- Closes the outer end of a brush holder on a 110 V motor. The owner unscrews it to change the brush.
- Datum: the outer face of the brush's terminal, a live 10 mm disc; distances run outward.
- The cap must press this disc onto the metal guide below it, against a spring of 1.4 N.
- Holder: M12 x 1 internal thread from 1.2 to 6.6 mm, where the holder's face ends. Below the thread the bore is 10.8 mm.
- The cap shouldn't stand out of the holder, where it would catch cloth.
- Turned with an ordinary flat screwdriver.
- Fingers touch it while the motor runs, and it gets warm.
- 40,000 a year, two a motor.

The cap is all that separates a finger from a live disc, so it is solid bakelite, which also keeps its shape when warm. It is compression moulded with its slot and a stub to hold it by, then turned, threaded and parted off.

A 9 mm nose, 2 mm long, passes through the plain bore and presses on the disc. The M12 x 1 thread starts above it and runs for 3.5 mm. The nose therefore lands 0.8 mm before the thread would bottom, and the disc is always clamped.

The cap is 6.6 mm long and ends flush with the holder. The slot is 7.4 x 1.3 mm. Its floor leaves 4.6 mm of resin above the live disc.

CAD program (CadQuery, mm):

```python
"""Brush cap."""

import cadquery as cq

CAP_D = 12
CAP_TOP_D = 10.8
CAP_NOSE_D, CAP_NOSE, CAP_THREAD, CAP_L = 9, 2, 5.5, 6.6


def turned(points):
    """A solid of revolution about z from (radius, z) corners."""
    return cq.Workplane("XZ").polyline(points).close().revolve(360, (0, 0), (0, 1))


cap = turned([(0, 0), (CAP_NOSE_D / 2, 0), (CAP_NOSE_D / 2, CAP_NOSE), (CAP_D / 2, CAP_NOSE), (CAP_D / 2, CAP_THREAD), (CAP_TOP_D / 2, CAP_THREAD),
              (CAP_TOP_D / 2, CAP_L), (4.3, CAP_L), (4, CAP_L - 0.3), (0, CAP_L - 0.3)])
slot = cq.Workplane("XY").workplane(offset=CAP_L).slot2D(7.4, 1.3).extrude(-2, taper=2)

result = cap.cut(slot)
```
